- At the tail of a cargo drone a sheet deck overhangs the frame. This part closes the space below it and shields the open ends of two rails, which carry cables.
- Datum: the deck's underside, z = 0; y points to the rear.
- Rails: they end at y = 332, span x = ±150 to ±182 and reach down to z = −70.
- Deck: 1.5 mm thick. Its edge runs along x = ±188 to y = 344, then slants to (±149, 374).
- The same two screws hold this part and the cover above: M4 × 10 button heads at (±128, 350), driven from below into 6 mm long inserts that start at the deck's top.
- Sun, rain, stones thrown up on landing.
- 300 a year, in the colour of the cover.

The M4 × 10 screws settle the shape. They have only 2.5 mm to spare below the deck, yet the part must reach down 70 mm to shield the rail ends. So each screw gets a deep well, open from below, with a 2 mm floor that is clamped straight to the deck. The well is 10 mm wide at the head and widens toward its mouth, for the key and for release from the mould. Its hole is 4.8 mm, which takes up the scatter of the mouldings.

The rest is a thin box, open at the top. Its front wall stands 1 mm behind the rails at the rim, and its rear corners are slanted like the deck's.

It is moulded in ASA, which keeps its colour in the sun. Walls are 2 mm with 1.5° of draft. The hollow corners of the box have 3 mm radii and the feet of the wells 1 mm, so that a stone does not start a crack there.

A 6 mm hole through the bottom at (0, 350) drains the box. Its joint with the deck is not sealed, so rain seeps in, and without the hole some 0.7 litres could gather there.

The model, in FreeCAD:

```python
"""Tail tub."""

import math
import FreeCAD as App
import Part
from FreeCAD import Vector

RAIL_END = 332
TUB_WALL, TUB_H, SIDE = 2, 70, 188
TUB_ROUND = TUB_WALL / 2  # in the shells' hollow corners, against cracks
COVER_HOLE = 4.8  # for the covers' M4 screws, ISO 273 coarse, which takes the mouldings' scatter
TAIL_SCREWS = [(128, 350)]


def both(half):
    """A whole outline from its +x half."""
    return [*half, *((-x, y) for x, y in reversed(half))]


def paired(points):
    return [(side * x, y) for x, y in points for side in (1, -1)]


def outside(p, q, lean, inset):
    """All that lies beyond the facet through p and q, which leans in from upright and is moved in by inset."""
    along = (Vector(*q, 0) - Vector(*p, 0)).normalize()
    out = along.cross(Vector(0, 0, 1))
    normal = out * math.cos(math.radians(lean)) + Vector(0, 0, 1) * math.sin(math.radians(lean))
    space = Part.makeBox(1000, 1000, 500, Vector(-500, -500, 0))
    space.Placement = App.Placement(Vector(*p, 0) - normal * inset, App.Rotation(Vector(0, 0, 1), normal))
    return space


def block(plan, lean, inset, edge, floor=-12):
    """A body between leaning sides, each moved in by inset, with rounded edges."""
    body = Part.makeBox(400, 60, TUB_H - inset - floor, Vector(-200, 320, floor))
    for p, q in zip(plan, plan[1:] + plan[:1]):
        body = body.cut(outside(p, q, lean, inset))
    return body.makeFillet(edge - inset, [e for e in body.Edges if e.CenterOfMass.z > floor + 0.1])


def tail_tub_skin(inset):
    """A lower shell, upside down."""
    front = RAIL_END + 1
    skin = block(both([(SIDE, front), (SIDE, 344), (154, 370)]), 1.5, inset, 5)
    bottom = TUB_WALL - inset - inset / 10
    for x, y in paired(TAIL_SCREWS):
        well = Part.makeCone(5 + inset, 8 + inset, TUB_H + 5 - bottom, Vector(x, y, bottom))
        skin = skin.cut(well)
    return skin


screws = TAIL_SCREWS
floor_holes = [((0, 350), 6)]  # drains the rain that seeps in under the deck

shell = tail_tub_skin(0).common(Part.makeBox(400, 60, TUB_H + 10, Vector(-200, 320, 0)))
part = shell.cut(tail_tub_skin(TUB_WALL))

# The hollow corners of the wells: at their bottoms, and around them on the tub's floor
roots = [
    e for e in part.Edges
    if len(e.Vertexes) == 1 and any(abs(e.CenterOfMass.z - z) < 0.1 for z in (TUB_WALL, TUB_H - TUB_WALL))
]
part = part.makeFillet(TUB_ROUND, roots)

for x, y in paired(screws):
    part = part.cut(Part.makeCylinder(COVER_HOLE / 2, 5, Vector(x, y, TUB_WALL + 1 - 5)))
for (x, y), d in floor_holes:
    part = part.cut(Part.makeCylinder(d / 2, 5, Vector(x, y, TUB_H + 1 - 5)))

result = part
Part.show(result)
```
